Please design the backbone of a 600 g model aircraft. Every other assembly slides onto it or is fixed to it.

Datum: its front end, on the axis. The fittings have 9.8 mm square bores, must not twist, and are held by upright M2 screws at 12, 33, 114, 216, 240, 306, 355, 578.5 and 597 mm. At 708.5 and 772 mm the tail is screwed on underneath. There, 4.2 mm posts come up around the screws and must bear on the inside of the top, because no sleeve supports the part at that place. The tailplane's fixed half ends at 800 mm, and the elevator behind it swings upward.

Worst bending is 1.1 N·m in the upright plane, at the 216 mm screw, in a 3 g landing. Mass budget is 40 g. It works outdoors in dust and sun. We need 50 a year.

The square bores call for a square section, which also stops the fittings from twisting. Stock 3/8 inch tube, 9.525 mm, slides in with 0.275 mm of play. I choose 6063-T6 with a 0.4 mm wall: 14.6 mm² over 799 mm weighs 31.5 g. A 1 mm wall would weigh 74 g and break the budget.

A 2.2 mm hole through top and bottom leaves about 35 mm³ of section modulus, so 1.1 N·m gives 31 MPa, far below yield.

The tube is sawn to 799 mm, which ends it 1 mm short of the tailplane's rear edge. All eleven screw holes lie on the centreline and are 2.2 mm. At the two tail screws the lower wall alone is opened to 4.5 mm. The posts pass through it and stop against the upper wall, so tightening cannot crush the tube. Drilling in a jig from both sides keeps the pairs in line. Black paint finishes it.

CAD program (FreeCAD, mm):

```python
"""Boom."""

import FreeCAD as App
import Part
from FreeCAD import Vector

BOOM = 9.525
BOOM_WALL = 0.4  # drawn tube
BOOM_FRONT, BOOM_END = 80, 879
BOLT_HOLE = 2.2
STAB_BOLTS = (788.5, 852)
POST_HOLE = 4.5
GUIDE_BOLTS = (658.5, 677)
SERVO_STATION = 416
SERVO_L = 23
SERVO_W = 12
SERVO_LUGS = 28
BRACKET_BOLT = 10.5
MOUNT_BOLT = 92
TRAY_BOLTS = (113, 194)
ESC_STATION = 348
ESC_L = 42
ESC_SLEEVE = 14
GEAR_STATION = 284
GEAR_BOLT = 12
SERVO_MIDDLE = SERVO_STATION - (SERVO_L - SERVO_W) / 2
ESC_BOLT = (ESC_L + ESC_SLEEVE) / 2
SLEEVE_BOLTS = (MOUNT_BOLT, *TRAY_BOLTS, GEAR_STATION + GEAR_BOLT, ESC_STATION - ESC_BOLT, *(SERVO_MIDDLE + way * (SERVO_LUGS / 2 + BRACKET_BOLT) for way in (-1, 1)), *GUIDE_BOLTS)
BOOM_HOLES = (*SLEEVE_BOLTS, *STAB_BOLTS)

length = BOOM_END - BOOM_FRONT
bore = BOOM - 2 * BOOM_WALL
part = Part.makeBox(BOOM, length, BOOM, Vector(-BOOM / 2, -length, -BOOM / 2))
part = part.cut(Part.makeBox(bore, length, bore, Vector(-bore / 2, -length, -bore / 2)))
for station in BOOM_HOLES:
    part = part.cut(Part.makeCylinder(BOLT_HOLE / 2, 2 * BOOM, Vector(0, BOOM_FRONT - station, -BOOM)))
for station in STAB_BOLTS:
    part = part.cut(Part.makeCylinder(POST_HOLE / 2, BOOM, Vector(0, BOOM_FRONT - station, -BOOM)))

result = part
Part.show(result)
```
